The output shaft of a micro servo needs a lower bearing in the plastic gear deck. The same piece takes the downward push when an arm is fitted, and centres a potentiometer underneath.

Heights are from the piece's lower end. The deck's bored hole is 2.97 mm across from z 0.5 to 2.0 and opens to 4.2 mm above that. The potentiometer's top face is at z 0.5, with a 3.03 mm pilot bore. The shaft is hardened and ground, 1.25 mm across; from z 2.375 it widens at 45° to 1.6 mm, and it must land after dropping 0.1 mm. A gear turns above z 3.7. A second one, on a pin alongside, reaches over the piece to within 1 mm of the shaft's axis, and its underside can drop to z 2.65; nothing may stand up into it.

The shaft swings up to 90° each way, greased, with up to 52 N sideways. Play in the bore should be 0.02 mm. We need 60,000 a year.

At 52 N on a 1.25 mm shaft over 2.28 mm of bore, the pressure is 18 MPa. Greased phosphor bronze carries that at this slow swing, and it is kind to the ground shaft.

The body is 3 mm across, 0.03 mm tight in the deck's hole. It projects 0.5 mm below the deck, where it enters the potentiometer's pilot bore with 0.03 mm of play. A flange, 4 × 0.5 mm, sets the depth on the step in the deck and passes the downward push into the plastic.

The bore is 1.27 mm. Its mouth is a 90° countersink, 1.7 mm across at the top face, which matches the shaft's 45° cone and meets it after 0.1 mm.

It is turned from bar in one chucking, so bore, cone and seat run true to each other; a reamer sizes the bore. A 0.15 mm chamfer leads the lower end into the deck.

The part in OpenSCAD (millimetres):

```openscad
// Deck bush. Pressed into the deck down to its flange, whose cone takes a push on the output; its lower end centres the potentiometer

$fn = 96;

LEAD_IN = 0.15;
PIN_D = 1.25;
RUNNING_PLAY = 0.02;
GEAR_BORE = PIN_D + RUNNING_PLAY;
BUSH_D = 3;
BUSH_L = 2.5;
BUSH_FLANGE_D = 4;
BUSH_FLANGE_T = 0.5;
BUSH_CONE_D = 1.7;

module bush() {
    cone_depth = (BUSH_CONE_D - GEAR_BORE) / 2;  // 90 degree countersink

    rotate_extrude()
        polygon([
            [GEAR_BORE / 2, 0],
            [BUSH_D / 2 - LEAD_IN, 0],
            [BUSH_D / 2, LEAD_IN],
            [BUSH_D / 2, BUSH_L - BUSH_FLANGE_T],
            [BUSH_FLANGE_D / 2, BUSH_L - BUSH_FLANGE_T],
            [BUSH_FLANGE_D / 2, BUSH_L],
            [BUSH_CONE_D / 2, BUSH_L],
            [GEAR_BORE / 2, BUSH_L - cone_depth]
        ]);
}

bush();
```
